A 1.3 kg drone battery, 60 mm wide and 40 mm high, needs a shelf to be strapped to; 200 a year. Datum is the middle of the shelf.

Two 6 mm rods run fore and aft at 49.5 mm to each side. Nylon P-clips hang the shelf on them, two to a rod, at 25 mm fore and aft. Each clip's M3 screw is 11 mm inboard of its rod, and the shelf's underside ends up 4.2 mm above the rod axes. The clips grip the rods but could slide along them.

At front and rear stand flat legs, with 120 mm between their inner faces. They begin 43.5 mm from the middle and run outward. The battery slides in from the front between the screw heads and is held by a 25 mm strap. Landings reach 3 g, so count on 39 N.

The shelf bears on the clips' loops, right over the rods. With 39 N midway between rods 99 mm apart, the moment is 39 × 99 / 4 = 965 N mm. A 2 mm sheet with about 97 mm of solid width has a section modulus of 65 mm³, so it sees 15 MPa. Phenolic laminate bears that easily, and a router cuts the whole outline.

The clips could slide, so the shelf stops itself. Its body is 100 x 100 mm, and a 6 mm wide horn at each corner reaches on to the leg, with 0.2 mm to spare at each end. The horns lie 44 to 50 mm from the middle, where the legs are.

Two slots, 26 x 4 mm, take the strap. They start 38.5 mm out, 8.5 mm beyond the battery's sides. A 68 x 3 mm slot crosses the middle. The screw holes are 3.4 mm.

The model, in CadQuery:

```python
"""Tray."""

import cadquery as cq

SHEET = 2
M3_CLEAR = 3.4
ROD_L = 120
ROD_X = 49.5
CLIP_SCREW = 11
PANEL_CORNER = 5
HORN_W, HORN_CORNER, HORN_PLAY = 6, 2, 0.2  # four horns stop each panel against the legs
TRAY_W, TRAY_L, TRAY_CLIP_Y = 100, 100, 25
STRAP_L, STRAP_W = 26, 4  # for 25 mm straps
TRAY_STRAPS, TRAY_SLOT = 81, (68, 3)


def panel(width, length):
    """A panel, with a horn at each corner that reaches the leg."""
    notches = (
        cq.Workplane("XY")
        .rarray(1, length + ROD_L, 1, 2)
        .rect(width - 2 * HORN_W, ROD_L)
        .extrude(SHEET)
        .edges("|Z")
        .fillet(PANEL_CORNER)
    )
    return (
        cq.Workplane("XY")
        .rect(width, ROD_L - 2 * HORN_PLAY)
        .extrude(SHEET)
        .edges("|Z")
        .fillet(HORN_CORNER)
        .cut(notches)
    )


tray = (
    panel(TRAY_W, TRAY_L)
    .faces(">Z")
    .workplane(origin=(0, 0, 0))
    .slot2D(*TRAY_SLOT)
    .cutThruAll()
    .rarray(TRAY_STRAPS, 1, 2, 1)
    .slot2D(STRAP_L, STRAP_W, 90)
    .cutThruAll()
    .rarray(2 * (ROD_X - CLIP_SCREW), 2 * TRAY_CLIP_Y, 2, 2)
    .hole(M3_CLEAR)
)

result = tray
```
